- Stiffens one long edge of an access opening in a 2 mm steel hood, and takes the hatch's screws there. One lies along each side.
- The opening is 426 mm long. The hatch, also 2 mm, is 478 mm long and laps it by 26 mm all round.
- Hatch and hood have three clearance holes for M5 x 10 screws on this side: 14, 239 and 464 mm from the hatch's end, and 12 mm out from the opening's edge.
- Room under the hood: from the opening's edge outward, 32 mm of flat sheet before a bend.
- Load: screws undone at every service; a hand leaning on the edge with 100 N.
- Rain outside, no access to the underside with the hatch on.
- 80 a year.

A 2 mm hood gives an M5 screw only two and a half turns, which repeated service would strip. The bar puts 5 mm of S235 under it, so six turns hold and no loose nuts are needed. After the two sheets, 6 mm of each screw is left, enough to pass right through.

It is 20 mm wide, centred on the screws. That leaves 2 mm to the opening's edge and keeps well clear of the bend. It is as long as the hatch, so 26 mm at each end lies under uncut sheet and passes the load on. Taken alone, with its ends held, it gives 0.9 mm under a 100 N hand at the middle. Welded to the hood it gives less.

A flat laser-cut strip with three tapped holes is all it takes, and the same piece fits both sides.

The model, in CadQuery:

```python
"""Hatch bar."""

import cadquery as cq

HOOD_T = 2
HOOD_TOP = 815
HATCH_Y = (1110, 1588)
HATCH_BAR = (20, 5)
HATCH_SCREWS = [(0, y) for y in (HATCH_Y[0] + 14, sum(HATCH_Y) / 2, HATCH_Y[1] - 14)]


def make_hatch_bar():
    """Two of them stiffen the hatch's opening and take its screws.
    x = 0 is the row of screws, y = 1110 the hatch's end and z = 813 the hood's underside."""
    (width, t), under = HATCH_BAR, HOOD_TOP - HOOD_T
    return (
        cq.Workplane("XY", origin=(0, sum(HATCH_Y) / 2, under - t))
        .rect(width, HATCH_Y[1] - HATCH_Y[0])
        .extrude(t)
        .edges("|Z")
        .fillet(3)
        .faces(">Z")
        .workplane(origin=(0, 0, under))
        .pushPoints(HATCH_SCREWS)
        .hole(5)
    )


result = make_hatch_bar()
```
